- Two of these carry a 52 kg bench instrument on four levelling castors, one under each side of its floor pan.
- Datum: the instrument's middle and the pan's front edge; sizes in mm. The pan is 2 mm steel, 596 wide and 474 deep.
- Pan holes, 5.5 across for M5 screws from above: 190 and 260 from the middle, 58 and 408 back.
- Castors: 212 from the middle, 74 and 398 back. Each has an M8 stud 10 long and a round top plate 48 across that needs backing. The plate's top is 20 below the pan.
- Nuts under the pan reach out to 164 from the middle.
- Load: on an uneven bench two castors may carry everything, 52 x 9.81 / 2 = 255 N each.
- Wiped with 70% ethanol.
- 600 a year, without tooling.

The 2 mm pan would give an M8 stud 2 / 1.25 = 1.6 turns of thread. So the castors need a thicker piece, and the 20 mm between castor and pan can be solid. I use 20 mm plate in 6061-T6: it takes the whole 10 mm stud, doesn't rust if the coating is scratched, and is a third of steel's weight.

The rail measures 100 x 404 mm with 16 mm corners. It lies 175 to 275 mm from the middle, 11 mm clear of the nuts. Each castor's 48 mm plate lies within its outline.

A pair of M5 screws straddles each castor, only 10 to 16 mm away along the rail, so the load passes into the pan close to where it arises.

The outline is cut by laser and the holes are tapped right through. That lets one part serve both sides: the left rail is the right one turned over. The threads are masked for powder coating.

The part in OpenSCAD (millimetres):

```openscad
// Plinth rail, drawn as it lies on the right.
// x = 0 is 225 from the instrument's middle, and x runs outward.
// y = 0 is 208 behind the pan's front edge, and y runs to the rear.
// z = 0 is the pan's underside.

$fn = 96;

RAIL_X = 225;
RAIL_T = 20;
CASTOR_X = 212;
CASTOR_Y = [-134, 190];
SIDES = [-1, 1];
eps = 0.01;

function grid(dx, dy, about = [0, 0]) =
    [for (i = SIDES, j = SIDES) [about[0] + i * dx, about[1] + j * dy]];

RAIL_HOLES = grid(35, 175, [0, 25]);

module rect(w, h, r, about = [0, 0]) {
    translate(about)
        offset(r = r)
            square([w - 2 * r, h - 2 * r], center = true);
}

module holes(places, d, start, end) {
    for (p = places)
        translate([p[0], p[1], start - eps])
            cylinder(d = d, h = end - start + 2 * eps);
}

difference() {
    translate([0, 0, -RAIL_T])
        linear_extrude(height = RAIL_T)
            rect(100, 404, 16, [0, 25]);
    holes(RAIL_HOLES, 5, -RAIL_T, 0);
    holes([for (y = CASTOR_Y) [CASTOR_X - RAIL_X, y]], 8, -RAIL_T, 0);
}
```
